Behind a prosthetic shin's aluminium frame, a charging coil and the soft calf cover need a mount; 2,000 a year. From the knee axis (x back, z up), the frame's sides are 59.4 mm apart at z = −150 and 55.1 mm at −184, with M3 threads in both at x = −8 and −3 respectively. The coil, 28 × 3.5 mm, is centred at x = 39, z = −172 and faces back and 18° down; its lead leaves 11 mm to one side. M3 screws for its cap lie 21 mm above and below centre, those for the cover 33 mm. A damper rocks inside, and its two motor covers, 12 mm wide and 11 mm either side of the middle, reach x = 26.5 near z = −204. Expect water and knocks, but no body weight.

A thin saddle does this: two sides that lie on the frame and a sloping back for the coil. It is moulded in PA6-GF30, 2.2 mm thick. The glass makes it stiff at that wall, and a plastic back doesn't heat up in the charging field as a metal one would. The yearly number pays for a mould.

The tool opens square to the coil's face. Seen along that tilted way, the frame's 3.6° taper gives the sides about 1.1° of draft for nothing. The four side holes, with raised seats 7 mm wide, need a slide on each side.

The back is 82 mm long. Four bosses, 8 mm wide, take pressed M3 inserts, since the cap and cover screws come out for service. Two windows low in the back let the motor covers pass, because a closed wall there would touch them. A 4 mm hole passes the coil's lead.

The part in CadQuery (millimetres):

```python
"""Calf carrier."""

import math
import cadquery as cq


def sin(degrees):
    return math.sin(math.radians(degrees))


def cos(degrees):
    return math.cos(math.radians(degrees))


def tan(degrees):
    return math.tan(math.radians(degrees))


PANEL_SCREWS = 33
CHEEK_Y = 36
TAPER_Z = -50
FRAME_TAPER = 3.6
COIL_Z, COIL_X, COIL_LEAN = -172, 39, 18
COIL_PAD = cq.Plane(origin=(COIL_X, 0, COIL_Z), xDir=(0, 1, 0), normal=(cos(COIL_LEAN), 0, -sin(COIL_LEAN)))
COIL_SCREWS, COIL_LEAD, COIL_LEAD_HOLE = 21, (-11, 0), 4
CARRIER_ENDS, CARRIER_WALL, CARRIER_EDGE_R, CARRIER_WINDOW = (39, -43), 2.2, 4, ((4.3, 19), (-37, -18))
CARRIER_SCREWS, CARRIER_EAR_R = ((-8, -150), (-3, -184)), 5
INSERT_D, INSERT_L, INSERT_BOSS_D = 4, 4, 8
INSERTS = (PANEL_SCREWS, COIL_SCREWS, -COIL_SCREWS, -PANEL_SCREWS)


def across(corners, half=80):
    """A side outline drawn out to both sides; a third number rounds that corner."""
    body = cq.Workplane("XZ").polyline([c[:2] for c in corners]).close().extrude(half, both=True)
    for x, z, radius in (c for c in corners if len(c) > 2):
        body = body.edges(cq.selectors.NearestToPointSelector((x, 0, z))).fillet(radius)
    return body


def frame_half(z):
    """Half the width of the shin frame."""
    return CHEEK_Y - max(TAPER_Z - z, 0) * tan(FRAME_TAPER)


def carrier_seat(x, z, side):
    """Where a screw of the calf carrier bears."""
    return (x, side * (frame_half(z) + CARRIER_WALL + 0.4), z)


def saddle(depth, past=10):
    """What lies within the calf carrier's skin, or a depth further in, from past one end to past the other."""
    top, foot = (COIL_PAD.toWorldCoords((0, v)).z for v in CARRIER_ENDS)
    top, foot = top + past, foot - past
    grow = CARRIER_WALL - depth
    wide, narrow = frame_half(top) + grow, frame_half(foot) + grow
    behind = cq.Workplane(COIL_PAD).workplane(offset=-depth).rect(400, 400).extrude(200)
    return (
        cq.Workplane("YZ", origin=(-80, 0, 0))
        .polyline([(narrow, foot), (wide, top), (-wide, top), (-narrow, foot)])
        .close()
        .extrude(170)
        .cut(behind)
        .faces(">X")
        .edges()
        .filter(lambda e: abs(e.Center().y) > 1)
        .fillet(CARRIER_EDGE_R - depth)
    )


def carrier_side():
    """The calf carrier seen from the side."""
    (x0, z0), (x1, z1) = CARRIER_SCREWS
    ear = CARRIER_EAR_R
    top, foot = (COIL_PAD.toWorldCoords((0, v)) for v in CARRIER_ENDS)
    return across(((x0 - ear - 1, z0 + ear, ear), *[(top.x + run, top.z - run * tan(COIL_LEAN)) for run in (-2.5, 1)],
                   (top.x + 1, foot.z), (foot.x + 0.5, foot.z), (foot.x - 9, foot.z + 3.5), (foot.x - 14, z1 - 2.2 * ear, 2 * ear), (x1 - ear, z1 - ear, ear)))


carrier = saddle(0).cut(saddle(CARRIER_WALL)).intersect(carrier_side())

(y0, y1), (v0, v1) = CARRIER_WINDOW
windows = (
    cq.Workplane(COIL_PAD)
    .workplane(offset=1)
    .pushPoints([(side * (y0 + y1) / 2, (v0 + v1) / 2) for side in (1, -1)])
    .rect(y1 - y0, v1 - v0)
    .extrude(-6)
)
carrier = carrier.cut(windows)

for side in (1, -1):
    for at in CARRIER_SCREWS:
        seat = cq.Workplane("XZ", origin=carrier_seat(*at, side))
        carrier = carrier.union(seat.circle(7 / 2).extrude(side * 1.5))
        carrier = carrier.cut(seat.circle(3.4 / 2).extrude(side * 4))

inserts = cq.Workplane(COIL_PAD).pushPoints([(0, v) for v in INSERTS])
carrier = carrier.union(inserts.circle(INSERT_BOSS_D / 2).extrude(-INSERT_L))
carrier = carrier.cut(
    cq.Workplane(COIL_PAD).pushPoints([(0, v) for v in INSERTS]).circle(INSERT_D / 2).extrude(-INSERT_L)
)
carrier = carrier.cut(
    cq.Workplane(COIL_PAD).pushPoints([COIL_LEAD]).circle(COIL_LEAD_HOLE / 2).extrude(-CARRIER_WALL)
)

result = carrier
```
